One end of a beam under the X-ray table's top carries an emergency stop button. Close that end and hold the button.

The beam is a hollow aluminium section 80 mm wide and 90 high, with side walls of 6, a floor of 10 and a roof of 12. Measured from the middle of its underside, the button's axis lies 20 to the left and 21 up, where its lead arrives. The button snaps into a 16 mm panel hole, grips a 3 mm wall and has a flange 34 across.

The edge of the table top slides past over the beam's end, 12 mm above it. No finger may get into that gap. Staff hit the button with a hand or hip, and clean around it daily. 400 a year.

The part is a flat plate with a strip along its back, glued to the end of the beam, whose walls offer about 2,570 mm² for the bond. The button's grip sets the plate's thickness at 3 mm. I take flame-retardant ABS: it doesn't feel cold, needs no paint and can be milled from sheet, so there is no mould to pay for at 400 a year. A laser won't do: it melts ABS and drives poisonous fumes out of it.

The plate is as wide as the beam, 80, but 98 high instead of 90. The extra 8 stand up in front of the gap under the table top and leave 4 mm, too little for a finger and enough for the top to slide freely.

The plate alone guards the gap only from the front. At both sides of the beam it leaves it open, 12 mm high, and the top slides that way, so a finger can still get in. That is what the strip is for. It is 80 long, 12 deep and 7 high, milled from 12 mm sheet of the same ABS and glued to the plate's back before the plate goes on. It lies on the beam's roof and is glued there too, which adds about 890 mm² to the bond. It leaves 5 mm under the table top, still too little for a finger, and 1.9 mm at the end of the top's travel, where the top's end strip comes over the beam and reaches lower. It may be no deeper, because further in the table top's edge comes down to 7 mm above the beam.

The button's place near a corner helps. Its flange reaches 3 past the inside of the side wall and 6 past the inside of the floor, so part of a blow goes into metal and not into thin plastic. Corners are rounded to 3 mm to follow the beam, and so are the strip's upper ones, which would otherwise stand out past the plate's.

CAD program (CadQuery, mm):

```python
"""Button cap."""

import cadquery as cq

CROSS_W = 80
CROSS_H = 90
CROSS_CAP_T = 3
CROSS_CAP_H = 98
CAP_STRIP = (12, 7)  # depth and height; further in, the table top's edge comes down to 7 over the beam
STOP_BUTTON_AT = (-20, 21)


def make_beam_cap():
    return (
        cq.Workplane("XZ")
        .center(0, CROSS_CAP_H / 2)
        .rect(CROSS_W, CROSS_CAP_H)
        .extrude(CROSS_CAP_T)
        .edges("|Y")
        .fillet(3)
    )


# the strip lies on the beam's roof and keeps fingers out from the sides
strip = (
    cq.Workplane("XZ")
    .center(0, CROSS_H + CAP_STRIP[1] / 2)
    .rect(CROSS_W, CAP_STRIP[1])
    .extrude(-CAP_STRIP[0])
    .edges("|Y")
    .edges(">Z")
    .fillet(3)
)
button_hole = cq.Workplane("XZ").center(*STOP_BUTTON_AT).circle(16 / 2).extrude(CROSS_CAP_T)  # 16 mm panel hole

cap = make_beam_cap().union(strip).cut(button_hole)

result = cap
```
